Two eye bolts on the nose of an underwater vehicle hold a handling strop. They screw into a bulkhead that lies below a loose plastic skin. This part fills the height between, so that the eyes pull on the bulkhead and not on the skin.

- Bulkhead seat: flat, 20 mm wide, 298 mm above the vehicle's axis. The bulkhead is aluminium 6061-T6 and carries a zinc anode.
- Skin outside at that place: about 311 mm above the axis, with a 23 mm hole. The skin moves by up to 1 mm with heat and must not be touched.
- Eye bolt: stainless, M8, shank 30 mm, collar 20 mm across. The collar belongs 1 to 5 mm above the skin's level.
- At least 12 mm of thread must remain for the bulkhead.
- Tightening load: up to 15 kN.
- Sea water. 12 pieces a year.

A plain sleeve, 16 mm long, lifts the collar to 314 mm, 3 mm above the skin's level, and leaves 14 mm of the shank for the bulkhead's thread.

The outside is 20 mm, as wide as both the seat and the collar. That leaves 1.5 mm all round in the skin's hole, more than the skin moves. The bore is 9 mm, a free fit on M8.

Tightened to 15 kN, the end faces carry 15,000 / 205 = 73 MPa inside their 0.5 mm chamfers. Stainless 316 yields at about 205 MPa, and it matches the eye bolt, so the two don't corrode each other. Both would corrode the aluminium under them; the bulkhead's zinc anode guards it, and must be renewed before it is used up. The sleeve is turned from bar in two set-ups, with both ends faced square to the bore.

The model, in CadQuery:

```python
"""Eye spacer. z = 0 is its top face, under the eye bolt's collar, 314 mm above the vehicle's axis."""

import cadquery as cq

EYE_SPACER = 16

result = (
    cq.Workplane("XY")
    .circle(20 / 2)
    .circle(9 / 2)
    .extrude(-EYE_SPACER)
    .faces("|Z")
    .edges()
    .chamfer(0.5)
)
```
